- Seals the front hatch of a street sweeper; electronics lie behind it. The hatch slopes at 40.5°.
- Hatch: 514 x 431 mm, corner radius 70 mm, flat underneath, of 4 mm ABS sheet.
- Under it, a steel frame is parallel to the hatch and 2 mm away when shut. The frame's opening lies 10 mm inside the hatch's edge all round. The gasket is glued to the frame.
- The skin round the hatch begins 2.5 mm outside its edge, and its outer face lies 6 mm over the frame. Rain comes in at that gap and must be able to run round and out at the foot.
- Nuts under the hatch come as close as 12 mm to its edge.
- Opened by hand, shut by two quarter-turn latches, 118 mm to each side of its middle. Two torque hinges of 2 N m each at its upper edge stand 121 mm to each side.
- Rain, hosing down, sun on the hatch. 200 a year.

The seal has a ledge of only 10 mm to sit on, and part of that has to stay free for water. I set the gasket's inner edge flush with the frame's opening, and its lip, once the hatch has bent it down, ends about 2 mm inside the hatch's edge. Free, the ring is 7 mm wide and 508 x 425 mm outside, with corners of 67 mm outside and 60 mm inside. Between the bent lip and the skin a channel about 4.5 mm wide leads the rain down to the foot. There it spills out over the skin's edge, and a puddle stays behind, as high as the gasket. So the gasket is of solid silicone rubber, which doesn't soak. The nuts pass 2 mm inside the ring.

A flat ring of soft foam, 8 mm wide and 3 mm thick, would be simpler. Squeezed to 2 mm, by a third, it pushes at about 20 kPa, which is 280 N for the whole ring.

The hatch itself is too weak for that. Each straight side of the ring pushes with 47 N, 130 mm outside the latches and hinges, and would bend the 4 mm ABS up by 7 mm even if these clamped it level, where the foam has only 1 mm to give. The sides would barely touch, and a hose would drive water in to the electronics.

So the gasket has a lip instead, 0.8 mm thick, which rises outward from a foot to 4 mm over the frame. The shut hatch bends it down by 2 mm. In rubber of 50 Shore A, with a modulus of about 2.5 MPa, that takes some 7 N per metre, or 2 N on each straight side. The ABS there yields by 7 x 2 / 47 = 0.3 mm, and the lip follows it. Should the ABS creep to three times that in the sun, the lip is still bent by 1.1 mm. Water that gets under the lip presses it onto the hatch. The hatch and its hinges can stay as they are.

The foot is 3 mm wide and is glued down with silicone adhesive. It is 1.5 mm high, so a hatch that is leaned on lands on it after 0.5 mm, and doesn't crush the lip.

Moulded in one piece, the ring has no joint where water could creep in. It needs a mould, where foam would be die-cut from sheet, but nothing lies under the lip, so two plates are enough.

The model, in FreeCAD:

```python
"""Hatch gasket. The rain that comes in at the gap runs round outside it, and out again at the hatch's foot.

z = 0 lies on the frame, and y runs up the slope, from 44 mm above the hatch's lower edge.
The lip is drawn free; the shut hatch bends it down to z = 2."""

import FreeCAD as App
import Part
from FreeCAD import Vector


def window(x0, x1, y0, y1, r, z):
    """A rectangle with round corners, by its edges."""
    up = Vector(0, 0, 1)
    return Part.Wire([
        Part.makeLine(Vector(x0 + r, y0, z), Vector(x1 - r, y0, z)),
        Part.makeCircle(r, Vector(x1 - r, y0 + r, z), up, 270, 360),
        Part.makeLine(Vector(x1, y0 + r, z), Vector(x1, y1 - r, z)),
        Part.makeCircle(r, Vector(x1 - r, y1 - r, z), up, 0, 90),
        Part.makeLine(Vector(x1 - r, y1, z), Vector(x0 + r, y1, z)),
        Part.makeCircle(r, Vector(x0 + r, y1 - r, z), up, 90, 180),
        Part.makeLine(Vector(x0, y1 - r, z), Vector(x0, y0 + r, z)),
        Part.makeCircle(r, Vector(x0 + r, y0 + r, z), up, 180, 270),
    ])


DOOR_LIP = 10
HATCH = (514, 431, 70, 387)  # width, length, corner radius, y of its upper edge

HATCH_GASKET = 4  # free height; silicone rubber, 50 Shore A
FOOT = (3, 1.5)  # width and height of the strip that is glued to the frame
LIP = (4, 2.8, 0.4)  # its reach outward from the foot, its rise, and where its underside begins; 0.8 thick


def level(grow, z):
    width, length, r, top = HATCH
    return window(-width / 2 - grow, width / 2 + grow, top - length - grow, top + grow, r + grow, z)


(foot_width, foot_high), (reach, rise, low) = FOOT, LIP
root = foot_width - DOOR_LIP
tip = root + reach

seal = Part.makeLoft([level(root, 0), level(root, low), level(tip, low + rise), level(tip, HATCH_GASKET)], True, True)
seal = seal.cut(Part.makeLoft([level(root + 0.2, foot_high), level(tip + 0.2, foot_high + rise)], True, True))  # the lip's upper face
opening = Part.Face(level(-DOOR_LIP, -HATCH_GASKET)).extrude(Vector(0, 0, 2 * HATCH_GASKET))
seal = seal.cut(opening)

result = seal
Part.show(result)
```
